Two identical code-reading cameras sit back to back on the robot's vertical centre line, one looking up at the rack and one down at the floor. They need a support between two upright frame walls.

Datum: the centre line at the level of the walls' top edges. The walls are 8 thick, at x = 73 and -73, and each has two M4 threads in its top edge at y = ±20. The low part of those edges is about 100 wide. Each camera weighs 170 g, has a 36 mm square body and two ears with holes 76 apart; 42 mm from its foot it widens to a lamp of 62 mm. Both should come off with hand tools. The robot rolls over floor joints all day, and the cameras' aim is calibrated only once, at the end of assembly. Build 300 a year.

One strip of 3 mm steel spans the gap and lies on the walls' top edges, with four M4 screws down into them. The cameras share a pair of holes at x = ±38, so two through-bolts clamp both and keep them on one line.

The load is tiny. What matters is that the aim survives the knocks. So both long edges are folded down by 16, which makes a channel much stiffer than the flat strip. The flanges are 70 apart inside, which leaves 17 on each side of the lower camera's 36 mm body.

The flanges stop 3 short of the walls, and only the flat ends, 60 wide, run on over them to x = ±81. So nothing has to be notched, and the strip lies flat on the edges.

Laser cutting and two bends make it, with no tooling at 300 a year. It is powder coated.

The part in build123d (millimetres):

```python
"""Camera bridge."""

import math
from build123d import *

SIDES = (1, -1)
CLEAR = {3: 3.4, 4: 4.5, 5: 5.5, 6: 6.6, 8: 9, 10: 11}
PLATE = 8
CROSS_X = 73
THICK = 3
CAMERA_EARS = 76
BRIDGE_W = 70
BRIDGE_SCREWS_Y = 20


def polar(radius, angle):
    return radius * math.cos(math.radians(angle)), radius * math.sin(math.radians(angle))


def circle_of(diameter, count, start=0):
    return [polar(diameter / 2, start + k * 360 / count) for k in range(count)]


def four(x, y):
    return [(i * x, j * y) for i in SIDES for j in SIDES]


def bores(groups, depth=None):
    """Holes along z: pairs of places and a diameter."""
    tools = [Pos(p) * Cylinder(d / 2, 2 * (depth or 500), mode=Mode.PRIVATE) for places, d in groups for p in places]
    return Compound(tools)


def bent(path, thickness):
    """The section of a bent strip: its underside runs through the path, and each bend has a radius of one thickness."""
    points = [Vector(p) for p in path]
    ways = [(b - a).normalized() for a, b in zip(points, points[1:])]
    normals = [Vector(-w.Y, w.X) for w in ways]
    mitres = [normals[0], *((a + b) / (1 + a.dot(b)) for a, b in zip(normals, normals[1:])), normals[-1]]
    upper = [p + m * thickness for p, m in zip(points, mitres)]
    with BuildSketch() as strip:
        Polygon(*points, *upper[::-1], align=None)
        for k in range(1, len(points) - 1):
            up = ways[k - 1].cross(ways[k]).Z > 0
            for corner, outer in ((points[k], up), (upper[k], not up)):
                fillet(strip.vertices().sort_by_distance(corner)[0], thickness * (2 if outer else 1))
    return strip.sketch


BRIDGE_SCREWS = four(CROSS_X, BRIDGE_SCREWS_Y)
CAMERA_SCREWS = circle_of(CAMERA_EARS, 2)

half, span = BRIDGE_W / 2, CROSS_X - PLATE / 2 - 3
with BuildPart() as bridge:
    extrude(Plane.YZ * bent([(-half, -16), (-half, 0), (half, 0), (half, -16)], THICK), span, both=True)
    with BuildSketch():
        RectangleRounded(2 * CROSS_X + 16, BRIDGE_W - 2 * THICK - 4, 4)
    extrude(amount=THICK)
    add(bores([(BRIDGE_SCREWS + CAMERA_SCREWS, CLEAR[4])]), mode=Mode.SUBTRACT)

result = bridge.part
```
